This is the fixed end of a flooded underwater motor, 2,000 a year; heights count forward from its mounting face, where a bracket with a 22 mm centre hole takes four M4 screws on a 30 mm circle, 6 mm deep. It carries a 19 x 6 mm bearing from 3.7 to 9.7 mm, a 16 x 5 mm one from 41 to 46 mm, and a core from 16 to 44 mm with a 19 mm bore and a flat 9 mm from the axis; a ring-shaped board, 43.2 mm outside and 22.2 mm inside, at 9.3 to 10.5 mm has to be buried in resin, and a 50 mm can turns from 13 mm up. Three 3 mm leads leave rearward 19 mm off the axis, 4.2 mm apart, through a rubber block 6.8 mm wide and 3.5 mm high with a lip 7.4 mm wide and 1.4 mm high at its inner end, sea water must drain past the rear bearing, pliers must reach a circlip behind it, and the loads are 80 N along the axis either way, 49 N sideways at the front bearing and 1.8 N m.

Both bearings and the core sit on one piece, so no joint can put them out of line. I turn it from 6061-T6, mill the rest and anodise it against the sea.

The seats are 0.02 mm loose, because a tight ring would take up the balls' play; retaining compound holds the rings. Each seat ends in an inward shoulder, so thrust either way meets metal. The tube is 18.95 mm with a flat that clocks the core and takes its torque. At the 22 mm shoulder an undercut lets the core sit flat.

Four 6 mm vents cut past the rear seat and open into the tube. They leave about 60% of the shoulder. A 46 mm well holds the board with 1.4 mm of resin round it, and a groove in its wall keys the resin. The M4 holes are blind and flat-bottomed at 7.1 mm, which leaves 0.8 mm under the well. The lead slot is 6.4 mm wide at the rubber, to squeeze it, with a wider groove for a lip.

The model, in CadQuery:

```python
"""Base. Its origin is the middle of the mounting face; the leads and the tube's flat lie toward +x."""

import cadquery as cq

BODY_D = 50
BASE_H = 12.6
RUNNING_GAP = 0.4
RIM_CHAMFER = 1
EDGE_BREAK = 0.2
LEAD_IN = 0.3
CAN_Z = BASE_H + RUNNING_GAP
M4, M4_PITCH = 4, 0.7
MOUTH = 0.2  # countersink of a tapped hole, a side
FRONT_BEARING_D = 16
FRONT_BEARING_W = 5
REAR_BEARING_D = 19
REAR_BEARING_W = 6
SEAT_PLAY = 0.02  # G7 seats, never tight: retaining compound holds the outer rings, and the balls keep their radial play
FRONT_SEAT_D, REAR_SEAT_D = FRONT_BEARING_D + SEAT_PLAY, REAR_BEARING_D + SEAT_PLAY
SHIM_T = 1.2
CLIP_SEAT_Z = 2.5
REAR_BEARING_Z = CLIP_SEAT_Z + SHIM_T
REAR_SEAT_END = REAR_BEARING_Z + REAR_BEARING_W
TUBE_END_Z = 46
FRONT_BEARING_Z = TUBE_END_Z - FRONT_BEARING_W
CORE_BORE = 19
CORE_FLAT = 9  # from the axis; clocks the core and takes its torque
BOND_PLAY = 0.05  # on the diameter, for retaining compound; the tube is the core's pilot
TUBE_D = CORE_BORE - BOND_PLAY
TUBE_FLAT = CORE_FLAT - BOND_PLAY
TUBE_BORE = 14
SHOULDER_D = 22
UNDERCUT_D, UNDERCUT_W = 18.4, 0.7  # lets the core sit flat on its shoulder
CLIP_RECESS_D, CLIP_RECESS_H = 21, 2.5  # the vehicle's bracket leaves it open to the water
SHIELD_RELIEF_D, SHIELD_RELIEF_H = 17, 0.5
VENTS, VENT_W, VENT_R = 4, 6, 7.2
VENT_DEPTH = REAR_SEAT_END + 1
WELL_D, WELL_Z = 46, 7.9  # the recess for the joint board; resin fills it to the brim
KEY_D, KEY_Z, KEY_H = 47.2, 9.6, 1.5  # a groove in the well's wall, which keys the resin
MOUNT_PCD, MOUNT_COUNT, MOUNT_ANGLE = 30, 4, 45  # M4, to the vehicle's bracket
MOUNT_THREAD_L, MOUNT_DRILL_L = 6, 7.1  # blind and flat-bottomed, so that neither screw nor water reaches the board
LEAD_PITCH = 4.2
LEAD_R = 19  # from the axis
GROMMET_SEAT_W, GROMMET_SEAT_H = 6.4, 4
LIP_GROOVE_W, LIP_GROOVE_H = 7.6, 1.5  # under the seat's shoulder: the grommet's lip snaps into it
LEAD_SLOT_W = 5.6  # the leads pass it freely, and resin fills it round them, down to the grommet
POCKET_PLAY = 0.2  # gap behind the magnets in the can; the core starts level with them
RING_SEAT_H = 2.8
MAGNET_Z = CAN_Z + RING_SEAT_H + POCKET_PLAY
CORE_Z = MAGNET_Z


def turned(*corners):
    """A turned piece, its half section through (diameter, z) corners; a third number is a chamfer there."""
    points = [cq.Vector(d / 2, z) for d, z, *_ in corners]
    outline = []
    for i, (_, _, *size) in enumerate(corners):
        if size:
            for neighbour in (points[i - 1], points[(i + 1) % len(points)]):
                outline.append(points[i] + (neighbour - points[i]).normalized() * size[0])
        else:
            outline.append(points[i])
    return cq.Workplane("XZ").polyline(outline).close().revolve(360, (0, 0, 0), (0, 1, 0))


def groove(d, floor_d, start, end):
    """The four corners of a square groove in a half section."""
    return (d, start), (floor_d, start), (floor_d, end), (d, end)


def tapped_hole(d, pitch, thread_l, drill_l, mouth=MOUTH):
    """What a blind, flat-bottomed tapped hole takes out, from z = 0 up: countersink, thread and tap drill."""
    core = d - pitch
    return turned((0, 0), (d + 2 * mouth, 0), (d, mouth), (d, thread_l), (core, thread_l), (core, drill_l), (0, drill_l))


base = turned(
    (CLIP_RECESS_D, 0, LEAD_IN), (BODY_D, 0, RIM_CHAMFER), (BODY_D, BASE_H, EDGE_BREAK),
    (WELL_D, BASE_H), *groove(WELL_D, KEY_D, KEY_Z + KEY_H, KEY_Z), (WELL_D, WELL_Z), (SHOULDER_D, WELL_Z), (SHOULDER_D, CORE_Z),
    (UNDERCUT_D, CORE_Z), (UNDERCUT_D, CORE_Z + UNDERCUT_W), (TUBE_D, CORE_Z + UNDERCUT_W), (TUBE_D, TUBE_END_Z, LEAD_IN),
    (FRONT_SEAT_D, TUBE_END_Z, LEAD_IN), (FRONT_SEAT_D, FRONT_BEARING_Z), (TUBE_BORE, FRONT_BEARING_Z),
    (TUBE_BORE, REAR_SEAT_END + SHIELD_RELIEF_H), (SHIELD_RELIEF_D, REAR_SEAT_END + SHIELD_RELIEF_H), (SHIELD_RELIEF_D, REAR_SEAT_END),
    (REAR_SEAT_D, REAR_SEAT_END), (REAR_SEAT_D, CLIP_RECESS_H, LEAD_IN), (CLIP_RECESS_D, CLIP_RECESS_H))
base = base.cut(
    cq.Workplane(origin=(TUBE_FLAT, 0, CORE_Z)).box(TUBE_D, TUBE_D, TUBE_END_Z, centered=(False, True, False)))
base = base.cut(cq.Workplane().polarArray(VENT_R, 0, 360, VENTS).circle(VENT_W / 2).extrude(VENT_DEPTH))

# the oblong round the three leads
for width, start, end in ((GROMMET_SEAT_W, 0, GROMMET_SEAT_H), (LIP_GROOVE_W, GROMMET_SEAT_H - LIP_GROOVE_H, GROMMET_SEAT_H), (LEAD_SLOT_W, 0, WELL_Z)):
    base = base.cut(
        cq.Workplane(origin=(LEAD_R, 0, start)).slot2D(2 * LEAD_PITCH + width, width, 90).extrude(end - start))
grommet_mouth = cq.selectors.BoxSelector(
    (LEAD_R - GROMMET_SEAT_W / 2 - 0.5, -LEAD_PITCH - GROMMET_SEAT_W / 2 - 0.5, -0.1),
    (LEAD_R + GROMMET_SEAT_W / 2 + 0.5, LEAD_PITCH + GROMMET_SEAT_W / 2 + 0.5, 0.1),
    boundingbox=True)
base = base.faces("<Z").edges(grommet_mouth).chamfer(LEAD_IN)

mount_hole = tapped_hole(M4, M4_PITCH, MOUNT_THREAD_L, MOUNT_DRILL_L).val()
base = base.cut(
    cq.Workplane()
    .polarArray(MOUNT_PCD / 2, MOUNT_ANGLE, 360, MOUNT_COUNT)
    .eachpoint(lambda loc: mount_hole.moved(loc), combine=False))

result = base
```
